Needed: the removable underside of a multirotor's hull, from the tail to x = 100. From there a chin carries on forward; it is bonded on, with a 7 mm lap inside this skin, and comes off with it. Datum: the aircraft's centre line, with z from the ground.
- The upper shell's lower edge is at z = 255. Its half outline runs (114, 169), (-114, 169), (-176, 120), (-200, 70). Over each arm a tongue, 33.3 mm wide, reaches down to z = 237.8. Behind, a door's opening starts at z = 242.5.
- The frame plate's underside is at z = 205, with M3 threads at (±55, ±104) and (-148, ±18). The plate is 4 mm thick and reaches y = ±139.
- Four hexagon arms, 28 mm across flats, leave on the diagonals at z = 223.
- Two rails hang down through it: x = ±90, y = 118 to 132 on both sides. So does a socket, x = -116 to -100, 37.5 mm wide. An index plunger, 8 mm across flats, is screwed into each rail's outer side at x = 26, z = 186, and stands out to y = ±148.
- A module slides past below, with screw heads up to z = 190.2.
- It must come off without disturbing the arms, and let in some cooling air. 40 a year.

Only air and handling load this cover, so a skin of 2.4 to 3.4 mm in sintered PA12 is enough, and at 40 a year no mould is worth having. Flat facets lead from the wide edge under the shell down to a floor at z = 192, which clears the passing screw heads by 1.8 mm.

The arms settle how it comes off. The rear two each lie in a notch that is open at the top, with 0.8 mm of room, and the front two cross the chin in the same way, so the belly drops straight down. First the module must be slid out and both plungers unscrewed, since they stand under the floor, outside the rails' openings. A 0.3 mm gap separates it from the shell.

Six posts stand on the floor and reach the frame plate. Their screw heads are sunk 8 mm, which leaves 5 mm of nylon under the head and 3 mm of an M3 × 8 screw in the plate. The openings for rails and socket are only 0.5 to 0.75 mm larger all round than what passes through. Three slots near the tail let in cooling air.

CAD program (FreeCAD, mm):

```python
"""Belly. The hull's whole underside is built first; then the chin is cut off, and with it the front arms' notches, the holes for camera and drains, and the front inlets."""

import math
import FreeCAD as App
import Part
from FreeCAD import Vector

ARM_Z = 223                                   # middle plane of the arms
STEM_ANGLES = (45, 135, 225, 315)
HEX_AF = 28
HEX_LEAN = 30                                 # of an arm's four slanting faces, from upright
HEX_HALF = HEX_AF / 2 / math.cos(math.radians(HEX_LEAN))
SKIN = 2.4
NOSE_SLOPE = 14
HULL_MID, HULL_HALF = (0, 0, 275), (205, 160, 75)
BELLY_Z, CHINE_Z, SHOULDER_Z, TAIL_X = 192, 256, 329, -200
CREST = (34, 20, 357)
HULL = dict(
    crest=CREST, lid_side=(-36, 67, 347), lid_rear=(-137, 63, 333), tail_side=(-178, 66, 331), tail=(TAIL_X, 25, 330),
    nose=(211, 30, CREST[2] - (211 - CREST[0]) * math.tan(math.radians(NOSE_SLOPE))),
    shoulder=(108, 155, SHOULDER_Z), haunch=(-108, 155, SHOULDER_Z), corner=(-179, 135, 314), stern=(TAIL_X, 70, 317), notch=(-143, 75, 324),
    beak=(237, 46, 237), cheek=(172, 103, 244), chine_front=(114, 169, CHINE_Z), chine_rear=(-114, 169, CHINE_Z),
    chin=(211, 28, BELLY_Z), belly_front=(100, 140, BELLY_Z), belly_rear=(-100, 140, BELLY_Z),
    quarter=(-176, 120, CHINE_Z), transom=(TAIL_X, 70, CHINE_Z), keel_rear=(-170, 55, BELLY_Z))
HULL_SPINE = ["crest", "lid_side", "lid_rear", "tail_side", "tail", "stern", "transom", "keel_rear", "belly_rear", "belly_front", "chin", "beak", "nose"]
HULL_FACETS = ["crest shoulder nose", "crest lid_side shoulder", "lid_side haunch shoulder", "lid_side notch haunch", "lid_side lid_rear notch", "notch corner haunch",
               "notch stern corner", "lid_rear tail_side notch", "tail_side stern notch", "tail_side tail stern", "shoulder haunch chine_rear chine_front",
               "nose shoulder chine_front", "nose chine_front cheek", "nose cheek beak", "haunch corner chine_rear", "corner quarter chine_rear", "corner stern quarter",
               "stern transom quarter", "chine_front chine_rear belly_rear belly_front", "chine_front belly_front cheek", "cheek belly_front chin", "cheek chin beak",
               "chine_rear quarter belly_rear", "quarter keel_rear belly_rear", "quarter transom keel_rear"]
CHIN_SEAM = ("chine_front", "belly_front")
SEAM_DROP, SEAM_GAP, STEM_GAP = 1, 0.3, 0.8   # shell to belly, just under the chine
DOOR_Y = 144
DOOR_Z = (242.5, 307.5)
DOOR_FRONT = -130
JAMB_X, JAMB_Z, JAMB_TURN, JAMB_LEAN = -144, 270, 40, 12      # the door's side edges stand square to the slanted skin
BELLY_POSTS = [(x, s * y) for x, y in ((152, 22), (-148, 18), (55, 104), (-55, 104)) for s in (1, -1)]
POST_D, POST_GRIP, POST_HOLE = 10, 5, 3.6
INLET_W, INLET_PITCH = 4, 8
INLETS = [(114, 0, 11, 24), (114, 46, 8, 30), (114, 82, 4, 30), (-140, 0, 3, 24)]      # first x, y, count, length
LIDAR_X = 140
SINK_T = 15
DRAIN_X = 69
DRAIN_Y = 22
DRAIN_D = 8.2
LOWER_T = 4
LOWER_TOP, UPPER_LOW = ARM_Z - HEX_AF / 2, ARM_Z + HEX_AF / 2
LOWER_LOW = LOWER_TOP - LOWER_T
CAMERA_TILT = 30
CAMERA_AT = (193.5, 0, 232)
LENS_D = 16
DAMPER_H = 8
RAIL_Y = 118
RAIL_W = 14
RAIL_L = 180
CARRIER_REAR = -100
LINK_L = 16
LINK_SCREW = 14.5
SIDES = (1, -1)
X, Y, Z = Vector(1, 0, 0), Vector(0, 1, 0), Vector(0, 0, 1)
LIDAR_Z = CREST[2] - (LIDAR_X - CREST[0]) * math.tan(math.radians(NOSE_SLOPE))
SINK_PLACE = App.Placement(Vector(LIDAR_X, 0, LIDAR_Z), App.Rotation(Y, NOSE_SLOPE))


def both_halves(half):
    return half + [(x, -y) for x, y in reversed(half)]


def polygon(points):
    return Part.Face(Part.makePolygon(points + points[:1]))


def faceted(points, spine, facets, middle, half, wall=0):
    """A symmetric body of flat facets; with a wall, the room inside it."""
    at = {name: Vector(*[m + (v - m) * (1 - wall / h) for v, m, h in zip(p, middle, half)]) for name, p in points.items()}
    other = lambda v: Vector(v.x, -v.y, v.z)
    loops = [[at[name] for name in facet.split()] for facet in facets]
    loops += [[other(v) for v in reversed(loop)] for loop in loops]
    loops += [[at[a], other(at[a]), other(at[b]), at[b]] for a, b in zip(spine, spine[1:] + spine[:1])]
    return Part.Solid(Part.Shell([polygon(loop) for loop in loops]))


def hull(wall=0):
    return faceted(HULL, HULL_SPINE, HULL_FACETS, HULL_MID, HULL_HALF, wall)


def hull_skin():
    return hull().cut(hull(SKIN))


def above_seam(gap):
    """All that belongs to the shell: what lies above the chine, and a tongue above each arm."""
    line = [(x, z - SEAM_DROP - gap) for x, _, z in (HULL["chine_front"], HULL["cheek"], HULL["beak"])]
    outline = [(-250, line[0][1]), *line, (250, line[-1][1]), (250, 400), (-250, 400)]
    room = polygon([Vector(x, -200, z) for x, z in outline]).extrude(Vector(0, 400, 0))
    width = 2 * (HEX_HALF + STEM_GAP - SEAM_GAP + gap)
    tongue = Part.makeBox(500, width, 40, Vector(-250, -width / 2, UPPER_LOW + STEM_GAP))
    return room.fuse([tongue.rotated(Vector(), Z, a) for a in STEM_ANGLES[:2]])


JAMBS = [App.Placement(Vector(JAMB_X, s * DOOR_Y, JAMB_Z), App.Rotation(Z, s * JAMB_TURN) * App.Rotation(Y, 90 - JAMB_LEAN)) for s in SIDES]


def doorway():
    """Between sill and lintel, and behind both jambs."""
    room = Part.makeBox(100, 400, DOOR_Z[1] - DOOR_Z[0], Vector(DOOR_FRONT - 100, -200, DOOR_Z[0]))
    ahead = Part.makeBox(1000, 1000, 1000, Vector(-500, -500, 0))
    for jamb in JAMBS:
        room = room.cut(ahead.transformed(jamb.toMatrix()))
    return room


WELL_Z = -SINK_T - DAMPER_H
DRAIN_WAY = Vector(HULL["beak"][0] - HULL["nose"][0], 0, HULL["beak"][2] - HULL["nose"][2])
DRAINS = [SINK_PLACE.multVec(Vector(DRAIN_X, s * DRAIN_Y, WELL_Z)) for s in SIDES]
DRAIN_L = 77                                  # length of a drain pipe in the nose, to the middle of its spout


def ahead_of(seam):
    line = [(HULL[name][0], HULL[name][1]) for name in seam]
    outline = both_halves([(300, 200), (line[0][0], 200), *line])
    return polygon([Vector(x, y, 0) for x, y in outline]).extrude(Vector(0, 0, 400))


def floor_block(x, y, length, width, height):
    """A block centred on x, y that stands on the belly's underside."""
    return Part.makeBox(length, width, height, Vector(x - length / 2, y - width / 2, BELLY_Z))


def inlet(x, y, length):
    r = INLET_W / 2
    low, high = y - length / 2 + r, y + length / 2 - r
    a, b = Vector(x + r, low, BELLY_Z), Vector(x + r, high, BELLY_Z)
    c, d = Vector(x - r, high, BELLY_Z), Vector(x - r, low, BELLY_Z)
    outline = Part.Wire([
        Part.LineSegment(a, b).toShape(),
        Part.Arc(b, Vector(x, high + r, BELLY_Z), c).toShape(),
        Part.LineSegment(c, d).toShape(),
        Part.Arc(d, Vector(x, low - r, BELLY_Z), a).toShape()])
    return Part.Face(outline).extrude(Vector(0, 0, 2 * SKIN))


def lower_hull():
    belly = hull_skin().cut(above_seam(SEAM_GAP)).cut(doorway())

    half, low = HEX_HALF + STEM_GAP, HEX_AF / 2 + STEM_GAP
    outline = [(-half / 2, -low), (half / 2, -low), (half, 0), (half, 20), (-half, 20), (-half, 0)]
    stem = polygon([Vector(150, y, ARM_Z + z) for y, z in outline]).extrude(Vector(80, 0, 0))
    for angle in STEM_ANGLES:
        belly = belly.cut(stem.rotated(Vector(), Z, angle))

    post_h = LOWER_LOW - BELLY_Z
    feet = [Vector(x, y, BELLY_Z) for x, y in BELLY_POSTS]
    belly = belly.fuse([Part.makeCylinder(POST_D / 2, post_h, foot) for foot in feet]).removeSplitter()
    for foot in feet:
        belly = belly.cut(Part.makeCylinder(POST_HOLE / 2, post_h, foot))
        belly = belly.cut(Part.makeCylinder(3.3, post_h - POST_GRIP, foot))

    # ways for rails and module socket, and the air's inlets
    openings = [floor_block(0, s * (RAIL_Y + RAIL_W / 2), RAIL_L + 1, RAIL_W + 1, 2 * SKIN) for s in SIDES]
    openings.append(floor_block(CARRIER_REAR - LINK_L / 2, 0, LINK_L + 1, 2 * LINK_SCREW + 10, 2 * SKIN))
    for x, y, count, length in INLETS:
        openings += [inlet(x + k * INLET_PITCH, side, length) for k in range(count) for side in {y, -y}]
    belly = belly.cut(openings)

    # the drains' spouts, in the chin
    for drain in DRAINS:
        at = drain + DRAIN_WAY * ((DRAIN_L - 4) / DRAIN_WAY.Length)
        spout = floor_block(at.x, at.y, DRAIN_D + 2, DRAIN_D + 1, CHINE_Z - BELLY_Z)
        upright = [e for e in spout.Edges if e.BoundBox.ZLength > 1]
        belly = belly.cut(spout.makeFillet(3.5, upright))

    view = App.Rotation(Y, 90 + CAMERA_TILT).multVec(Z)
    return belly.cut(Part.makeCylinder(LENS_D / 2 + 1, 50, Vector(*CAMERA_AT), view))


whole = lower_hull()
seam = CHIN_SEAM

result = whole.cut(ahead_of(seam)).removeSplitter()
Part.show(result)
```
